Near the floor of a laser cutting machine's bed, this member ties two 120 mm square legs together lengthwise; their facing sides are 1130 mm apart. Taking its middle as datum, two guide strips for a slag cart cross its underside 350 mm to either side, small studs for covers are welded to its outer side, and the cart passes below, so this member may not hang lower than 170 mm above the floor. When the gantry brakes, a leg can pass on 1.4 kN along the bed, acting at the floor, 230 mm below the member's axis. The whole frame is later heated to about 600 °C with this member's ends closed. 800 are needed a year.

A tie between two square legs is best as a plain tube with square-cut ends. It is sawn from 120 x 120 x 6 S235 box tube, as wide as the legs, so its sides run flush with theirs, and 1130 mm long to fit between them.

The braking load gives 1.4 kN x 230 mm = 320 N m at a joint. On a section modulus of about 95 cm³ that is 3.4 MPa, so the tube serves for stiffness, and its flat underside gives the guide strips a seat.

The welds at both ends seal it, so a 5 mm hole lets air out in the furnace. It is in the middle of the underside, 350 mm from either guide strip, where dust can't fall in.

CAD program (CadQuery, mm):

```python
"""Low tube."""

import cadquery as cq

POST = 120
POST_Y = (220, 1470, 2720, 4380)
POST_WALL = 6
BREATHER_D = 5  # vents each tube that the welds shut


def tube(width, length, wall):
    """Cold-formed rectangular tube."""
    outside = (
        cq.Workplane("XZ")
        .rect(width, width)
        .extrude(length / 2, both=True)
        .edges("|Y")
        .fillet(1.5 * wall)
    )
    inside = (
        cq.Workplane("XZ")
        .rect(width - 2 * wall, width - 2 * wall)
        .extrude(length / 2, both=True)
        .edges("|Y")
        .fillet(0.5 * wall)
    )
    return outside.cut(inside)


length = POST_Y[1] - POST_Y[0] - POST

breather = (
    cq.Workplane("XY", origin=(0, 0, -POST / 2))
    .circle(BREATHER_D / 2)
    .extrude(2 * POST_WALL)
)

result = tube(POST, length, POST_WALL).cut(breather)
```
